On top of a fibre tester's module, an SC adapter must be held wherever the fixed ferrule inside has centred it, up to 0.6 mm off in any direction. From the port's axis and the case's face, the adapter's body is 12.8 x 9.3 mm and stands 5 high; its flange is 22 x 9.3 x 1.5 and rests on the face. The case offers two holes for 2.2 mm tapping screws, 16 either side of the axis. An elastomer dust cap needs a rim to grip, 42 x 17.6 outside, and a patch plug must reach the adapter past it. A tug on the cords puts 30 N across each port. Two per tester make 10,000 a year.

The holder has to clamp the adapter without placing it. I mould it in PC-ABS, with a window and a flange pocket that leave 0.6 mm round the adapter on every side.

The pocket's roof lies 1.5 mm above the case, level with the flange, while the mount's own underside is relieved by 0.15 mm. It therefore bears on the flange before it can touch the case, and the screws' force goes into the clamp. That grip must hold the 30 N by itself: the adapter's sleeve sits on the fixed ferrule, so if the adapter slips, the ferrule takes the push, and may crack or shift, before the window's edge can help. With a friction of 0.2 on both faces of the flange, holding takes 30 / (2 x 0.2) = 75 N of clamping. Each screw must therefore still pull 38 N once the plastic has relaxed, which is modest for a 2.2 mm thread.

The plate ends 3 mm above the case. Round it stands a rim about 1.5 mm thick, to a height of 6.5, which gives the cap its grip and protects the adapter's mouth. The hollow inside leaves room for the plug and sinks the screw heads out of the cap's way.

CAD program (CadQuery, mm):

```python
"""Port mount."""

import cadquery as cq

DRAFT = 1
CLEAR_D = 2.4
MOUNT = (42, 17.6, 6.5)
MOUNT_T = 3
MOUNT_SCREW = 16
SC_BODY = (12.8, 9.3)
SC_FLANGE = (22, 9.3, 1.5)
SC_FLOAT, SC_GRIP = 0.6, 0.15  # the adapter follows its ferrule, and the mount bears on its flange before it meets the case


def pad(w, h, z0, z1, r=0, draft=DRAFT):
    """A flat outline at z0, drawn to z1 and narrowing on the way by the draft."""
    outline = cq.Sketch().rect(w, h)
    if r:
        outline = outline.vertices().fillet(r).reset()
    return cq.Workplane("XY", origin=(0, 0, z0)).placeSketch(outline).extrude(z1 - z0, taper=draft)


def both(x, y):
    return (-x, y), (x, y)


def make_port_mount():
    """Clamps the adapter's flange where the ferrule has centred it, and gives the cap its rim"""
    w, h, high = MOUNT
    screws = cq.Workplane("XY").pushPoints(both(MOUNT_SCREW, 0)).circle(CLEAR_D / 2).extrude(MOUNT_T)
    return (
        pad(w, h, SC_GRIP, high, 1.5)
        .cut(pad(w - 3.2, h - 3.2, high, MOUNT_T, 0.6))
        .cut(pad(SC_FLANGE[0] + 2 * SC_FLOAT, SC_FLANGE[1] + 2 * SC_FLOAT, SC_GRIP, SC_FLANGE[2]))
        .cut(pad(SC_BODY[0] + 2 * SC_FLOAT, SC_BODY[1] + 2 * SC_FLOAT, 0, MOUNT_T, draft=0))
        .cut(screws)
    )


result = make_port_mount()
```
